The front end of an 80 mm servo motor bolts to the customer's machine and carries the loaded shaft bearing. Stations run rearward from the mounting face.

- Machine: 80 mm square, pilot 70 (0/−0.02) and 3 high, four M6 clearance holes on a 90 circle at 45°.
- Bearing 6204 (47 x 14), front face at 3.5, held both ways: 465 N radial, 167.5 N axial.
- Lip seal 30 x 4, flush with the pilot's front. The shaft's circlip is fitted through its seat and needs a 28.5 passage.
- Housing: front face at 8, bore 75.4, free to station 15. Seal the joint with an O-ring 71 x 1.5.
- Four M4 cap screws from the front, on an 84 circle at 31.5° and every 90°, heads below the mounting face.
- The winding's front slopes from station 22.4 at radius 21.5 to 20.2 at radius 29.6.
- About 100 °C; 20,000 a year.

The volume pays for a die, and A380 casts the ribs and recesses directly. Only the fits and faces are then turned, and the holes drilled.

The bearing sits in a 54 mm hub, 3.5 mm thick round the ring. A shoulder in front and a circlip groove behind hold it both ways. The bore is 0.015 mm tight, but hot aluminium outgrows the steel ring by more, so the ring is also bonded. The hub ends at station 21 with a 15° cone, which follows the winding's slope about 0.6 mm away.

Six pockets, 2.5 deep, core out the pilot and leave 4 mm in front of the bearing. Six ribs stiffen the back between hub and rim.

The 5 mm spigot is 0.07 mm smaller than the housing. Its groove stretches the O-ring to 73 mm and squeezes it by about a fifth. Screw recesses 4.3 deep hide the 4 mm heads and leave 3.7 mm under them.

The part in CadQuery (millimetres):

```python
"""Front flange."""

import cadquery as cq
from math import asin, cos, degrees, radians, sin, tan

FRAME = 80
HOUSING_AT = 8
TIE_PCD = 84
TIE_ANGLE = 31.5
TIE_HOLE = 4.5
STOCK, LEAD_IN = 0.5, 0.5  # machining stock on the castings; chamfer of bores and spigots
CAST_DRAFT = 1.5
CORE_DRAFT = 3
CAST_R = 0.8
CORNER_D, CORNER_R = 107, 3
PILOT_D, PILOT_H = 69.99, 3
MOUNT_PCD, MOUNT_D = 90, 6.5
RECESS_W, RECESS_DEPTH, RECESS_R = 8.2, 4.3, 1.5
POCKETS, POCKET_IN, POCKET_OUT, POCKET_RIB = 6, 19.4, 30.8, 4.6
POCKET_DEPTH, POCKET_DRAFT, POCKET_CORNER, POCKET_FLOOR_R, POCKET_RIM_R = 2.5, 10, 2, 1, 0.4
SEAL_D, SEAL_W, SEAL_LEAD_IN, SEAL_STOP_D, SEAL_STOP_W = 30, 4, 0.4, 28.6, 1  # H8 seat; the opened shaft circlip passes its stop
FLANGE_HUB_D, FLANGE_HUB_AT, FLANGE_HUB_CONE, FLANGE_RELIEF_D = 54, 21, 15, 38  # the hub's end is coned to clear the winding
RIB_T, RIB_H = 2.2, 6.5  # ribs at the back of the flange
SPIGOT_BORE = 75.4
SPIGOT_PLAY = 0.07
SPIGOT_WALL = 3.2
FRONT_SPIGOT_L = 5
GROOVE_DEPTH = 1.2
GROOVE_W = 2
GROOVE_FROM = 1.3
FRONT_BEARING, FRONT_BEARING_AT = (20, 47, 14, 28.6), 3.5
HUB_TIGHT = 0.015
BORE_CLIP_D = 49.5
BORE_CLIP_GROOVE = 1.85
COLLAR_AT = FRONT_BEARING_AT + FRONT_BEARING[2]


def polar(radius, angle):
    return radius * cos(radians(angle)), radius * sin(radians(angle))


def slope(height, angle):
    return height * tan(radians(angle))


def section(points, rounds=(), radius=0):
    """A half section through (radius, z) points, revolved about Z; rounds numbers the corners that get the radius."""
    sketch = cq.Sketch().polygon([*points, points[0]])
    for k in rounds:
        sketch.reset().vertices(cq.selectors.NearestToPointSelector((*points[k], 0))).fillet(radius)
    return cq.Workplane("XZ").placeSketch(sketch).revolve(360, (0, 0, 0), (0, 1, 0))


def spigot_line(play, shoulder, length):
    """Outline of a spigot with its O-ring groove, from the shoulder to past the lead-in; a negative length points forward."""
    r, root, way = (SPIGOT_BORE - play) / 2, SPIGOT_BORE / 2 - GROOVE_DEPTH, 1 if length > 0 else -1
    near, far, end = shoulder + way * GROOVE_FROM, shoulder + way * (GROOVE_FROM + GROOVE_W), shoulder + length
    return [(r, shoulder), (r, near), (root, near), (root, far), (r, far), (r, end - way * LEAD_IN), (r - LEAD_IN, end)]


def flange_outline():
    return cq.Sketch().rect(FRAME, FRAME).circle(CORNER_D / 2, mode="i").vertices().fillet(CORNER_R)


def pocket_outline(z, inset):
    """One of the sector pockets in the pilot, about +X, at height z and drawn in by the inset."""
    half = 180 / POCKETS
    side = half + 90  # direction square to the pocket's upper side
    r_in, r_out, corner = POCKET_IN + inset, POCKET_OUT - inset, POCKET_CORNER - inset

    def corner_centre(radius):
        angle = half - degrees(asin((POCKET_RIB / 2 + POCKET_CORNER) / radius))
        return angle, polar(radius, angle)

    def on_corner(centre, angle):
        x, y = polar(corner, angle)
        return centre[0] + x, centre[1] + y

    def below(point):
        return point[0], -point[1]

    a_in, c_in = corner_centre(POCKET_IN + POCKET_CORNER)
    a_out, c_out = corner_centre(POCKET_OUT - POCKET_CORNER)
    out_end, out_mid, out_side = polar(r_out, a_out), on_corner(c_out, (a_out + side) / 2), on_corner(c_out, side)
    in_end, in_mid, in_side = polar(r_in, a_in), on_corner(c_in, (side + a_in + 180) / 2), on_corner(c_in, side)
    return (
        cq.Workplane("XY", origin=(0, 0, z))
        .moveTo(*below(out_end))
        .threePointArc((r_out, 0), out_end)
        .threePointArc(out_mid, out_side)
        .lineTo(*in_side)
        .threePointArc(in_mid, in_end)
        .threePointArc((r_in, 0), below(in_end))
        .threePointArc(below(in_mid), below(in_side))
        .lineTo(*below(out_side))
        .threePointArc(below(out_mid), below(out_end))
        .close()
        .val()
    )


def recess_outline():
    """The open recess round a tie screw's head, flaring where it breaks through the +X edge."""
    x, y = polar(TIE_PCD / 2, TIE_ANGLE)
    half, mouth = RECESS_W / 2, FRAME / 2 + 0.15
    corners = cq.selectors.BoxSelector((mouth - 0.1, y - half - 0.1, -1), (mouth + 0.1, y + half + 0.1, 1))
    return (
        cq.Sketch()
        .arc((x, y + half), (x - half, y), (x, y - half))
        .segment((mouth, y - half))
        .segment((mouth, y - RECESS_W))
        .segment((mouth + 2, y - RECESS_W))
        .segment((mouth + 2, y + RECESS_W))
        .segment((mouth, y + RECESS_W))
        .segment((mouth, y + half))
        .close()
        .assemble()
        .vertices(corners)
        .fillet(RECESS_R)
    )


def flange_casting():
    """The flange as it leaves the die, which parts at the plate's rear face."""
    parting, web, top = HOUSING_AT + STOCK, FRONT_BEARING_AT, FLANGE_HUB_AT + STOCK
    rim_in, rim_top = SPIGOT_BORE / 2 - SPIGOT_WALL, parting + FRONT_SPIGOT_L
    hub, seat, stop = FLANGE_HUB_D / 2, FRONT_BEARING[1] / 2 - 0.3, SEAL_W - PILOT_H

    body = (
        cq.Workplane("XY", origin=(0, 0, parting))
        .placeSketch(flange_outline())
        .extrude(-parting - STOCK, taper=CAST_DRAFT)
        .union(section([(0, -PILOT_H), (PILOT_D / 2 + 0.3, -PILOT_H), (PILOT_D / 2 + STOCK, -STOCK), (PILOT_D / 2 + 2, -STOCK), (0, web)],
                       (2,), CAST_R))
        .union(section([(0, web), (FRAME / 2 - 0.7, parting), (SPIGOT_BORE / 2 + STOCK, parting), (SPIGOT_BORE / 2 + 0.3, rim_top), (0, rim_top)],
                       (2,), CAST_R))
        .union(cq.Workplane("XY", origin=(0, 0, web)).circle(hub + 2).extrude(top - web))
    )

    # the room between hub and rim, crossed by ribs
    ribs = (
        cq.Workplane("XY", origin=(0, 0, web - 1))
        .polarArray((hub + rim_in) / 2, 180 / POCKETS, 360, POCKETS)
        .rect(rim_in - hub + 4, RIB_T + 2 * slope(RIB_H + 1, CORE_DRAFT))
        .extrude(RIB_H + 1, taper=CORE_DRAFT)
    )
    room = section([(hub + slope(top - web, 2), web), (rim_in - slope(rim_top - web, CORE_DRAFT), web),
                    (rim_in + slope(top + 1 - rim_top, CORE_DRAFT), top + 1), (hub - slope(1, 2), top + 1)]).cut(ribs)
    room = room.edges().filter(lambda e: e.Center().z < web + RIB_H + 0.01).fillet(CAST_R)
    body = body.cut(room)

    body = body.cut(
        section([(0, -PILOT_H), (SEAL_D / 2 - 0.3, -PILOT_H), (SEAL_D / 2 - 0.45, stop - 0.3), (SEAL_STOP_D / 2 - 0.7, stop - 0.3),
                 (SEAL_STOP_D / 2 - 0.8, stop + SEAL_STOP_W), (FLANGE_RELIEF_D / 2 - 0.5, stop + SEAL_STOP_W), (FLANGE_RELIEF_D / 2, web + STOCK),
                 (seat - slope(top - web, CAST_DRAFT), web + STOCK), (seat, top), (0, top)], (2, 5, 7), CAST_R)
    )

    rim = pocket_outline(-PILOT_H, 0)
    floor = pocket_outline(POCKET_DEPTH - PILOT_H, slope(POCKET_DEPTH, POCKET_DRAFT))
    pocket = cq.Workplane(obj=cq.Solid.makeLoft([rim, floor], True)).faces(">Z").edges().fillet(POCKET_FLOOR_R)
    for k in range(POCKETS):
        body = body.cut(pocket.rotate((0, 0, 0), (0, 0, 1), k * 360 / POCKETS))
    # the pockets' rims; the face's round edges are centred on the axis
    body = body.faces("<Z").edges().filter(lambda e: e.Center().Length > POCKET_IN / 2).fillet(POCKET_RIM_R)

    recess = (
        cq.Workplane("XY", origin=(0, 0, -1))
        .placeSketch(recess_outline())
        .extrude(RECESS_DEPTH + 1, taper=CORE_DRAFT - 0.5)
    )
    for k in range(4):
        body = body.cut(recess.rotate((0, 0, 0), (0, 0, 1), k * 90))

    return body.cut(
        cq.Workplane("XY", origin=(0, 0, -STOCK))
        .polarArray(MOUNT_PCD / 2, 45, 360, 4)
        .circle(MOUNT_D / 2 - 0.25)
        .extrude(parting + STOCK, taper=CORE_DRAFT)
    )


def hub_end_line():
    """The end of the flange's bearing hub, from its bore outward."""
    crest, edge = FRONT_BEARING[1] / 2 + 2 * LEAD_IN, FLANGE_HUB_D / 2 + 1.5
    return [(crest, FLANGE_HUB_AT), (edge, FLANGE_HUB_AT - slope(edge - crest, FLANGE_HUB_CONE))]


pilot, seal, seat, stop = PILOT_D / 2, SEAL_D / 2, (FRONT_BEARING[1] - HUB_TIGHT) / 2, SEAL_W - PILOT_H
spigot = spigot_line(SPIGOT_PLAY, HOUSING_AT, FRONT_SPIGOT_L)
rim_top, clear = spigot[-1][1], SPIGOT_BORE / 2 - SPIGOT_WALL - 1

result = (
    flange_casting()
    .cut(section([(pilot - LEAD_IN - 1, -PILOT_H - 1), (pilot, LEAD_IN - PILOT_H), (pilot, 0), (FRAME, 0), (FRAME, -PILOT_H - 1)], (2,), 0.4))
    .cut(section([(FRAME, HOUSING_AT), *spigot, (clear, rim_top), *hub_end_line()[::-1], (0, FLANGE_HUB_AT), (0, FRAME), (FRAME, FRAME)]))
    .cut(section([(0, -PILOT_H), (seal + SEAL_LEAD_IN, -PILOT_H), (seal, SEAL_LEAD_IN - PILOT_H), (seal, stop), (SEAL_STOP_D / 2, stop), (SEAL_STOP_D / 2, FRONT_BEARING_AT),
                  (seat, FRONT_BEARING_AT), (seat, COLLAR_AT), (BORE_CLIP_D / 2, COLLAR_AT), (BORE_CLIP_D / 2, COLLAR_AT + BORE_CLIP_GROOVE),
                  (seat, COLLAR_AT + BORE_CLIP_GROOVE), (seat, FLANGE_HUB_AT - LEAD_IN), (seat + LEAD_IN, FLANGE_HUB_AT), (0, FLANGE_HUB_AT)]))
    .cut(cq.Workplane("XY").polarArray(MOUNT_PCD / 2, 45, 360, 4).circle(MOUNT_D / 2).extrude(HOUSING_AT))
    .cut(cq.Workplane("XY").polarArray(TIE_PCD / 2, TIE_ANGLE, 360, 4).circle(TIE_HOLE / 2).extrude(HOUSING_AT))
)
```
